This is the straining surface of a tomato press: pulp goes out through it, while seeds and skins stay inside and travel on to the narrow end. A plastic screw turns inside and wipes it, pressed forward by a 32 N spring.

From the wide end, the screw's crest follows a cone that starts at r = 25.45 and falls evenly by 11.5 mm over 120 mm, but it is nowhere larger than r = 24.9. The screen is its forward stop, so the two cones must match. A stainless collar is welded on outside, covering the first 4.7 mm. A stainless spout, 29.6 mm inside, is welded over the last 2.5 mm.

It is in acid juice and washed by hand. We make 20,000 a year and own no die for fine holes.

The screen is 304 stainless, which resists the juice and welds to its neighbours. At 0.5 mm it rolls easily. The inside runs from r = 25.5 to 14 over 120 mm, the screw's own 5.5 degrees.

Holes of 1.2 mm hold back the seeds. There are 58 staggered rows, about 27% open. Webs are about 0.7 mm at the narrowest, still wider than the sheet is thick. The rows leave plain margins at both ends for the welds, and a 2.6 mm band stays plain for the seam.

The blank is cut flat, rolled with the burr outward so that the screw wipes the smooth side, then seam welded and polished.

Without a die, a laser has to cut about 3,300 holes, an estimated 35 minutes each. That suits first batches only. For 20,000 a year the sheet must be bought ready punched.

The model, in CadQuery:

```python
"""Screen cone."""

from math import atan, degrees, pi, radians
import cadquery as cq

CONE_L = 120
CONE_R0 = 25.5
CONE_R1 = 14
CONE_T = 0.5
HOLE_D, HOLE_PITCH, ROW_PITCH, ROWS, FIRST_ROW = 1.2, 2.15, 1.9, 58, 6.5
SECTORS = 12  # the holes repeat sector by sector
SEAM_W = 2.6
CONE_SLOPE = (CONE_R0 - CONE_R1) / CONE_L
SECTOR = 360 / SECTORS


def cone_mid_r(z):
    return CONE_R0 + CONE_T / 2 - z * CONE_SLOPE


def sector_holes():
    """The staggered holes of one sector, both its edges included: z, angle, and whether the hole lies in the band of a seam."""
    for row in range(ROWS):
        z = FIRST_ROW + row * ROW_PITCH
        count = round(2 * pi * cone_mid_r(z) / SECTORS / HOLE_PITCH)
        for k in range(count + 1 - row % 2):
            angle = (k + row % 2 / 2) * SECTOR / count
            yield z, angle, radians(abs(angle - SECTOR / 2)) * cone_mid_r(z) < SEAM_W / 2


def turn_z(angle):
    return cq.Location((0, 0, 0), (0, 0, 1), angle)


def cone_sector(seam):
    """The skin of one sector, open toward its neighbours."""
    square_on = cq.Location((0, 0, 0), (0, 1, 0), 90 - degrees(atan(CONE_SLOPE)))
    places = [
        turn_z(angle) * cq.Location((cone_mid_r(z), 0, z)) * square_on
        for z, angle, in_band in sector_holes()
        if not (seam and in_band)
    ]
    holes = cq.Workplane("XY").pushPoints(places).cylinder(3 * CONE_T, HOLE_D / 2, combine=False)
    sector = (
        cq.Workplane("XZ")
        .polyline([(CONE_R0, 0), (CONE_R0 + CONE_T, 0), (CONE_R1 + CONE_T, CONE_L), (CONE_R1, CONE_L)])
        .close()
        .revolve(SECTOR, (0, 0, 0), (0, 1, 0))
        .cut(holes)
    )
    return sector.faces("not #Z").vals()


plain = cone_sector(seam=False)

skin = cone_sector(seam=True) + [face.moved(turn_z(k * SECTOR)) for k in range(1, SECTORS) for face in plain]

result = cq.Workplane(obj=cq.Solid.makeSolid(cq.Shell.makeShell(skin)))
```
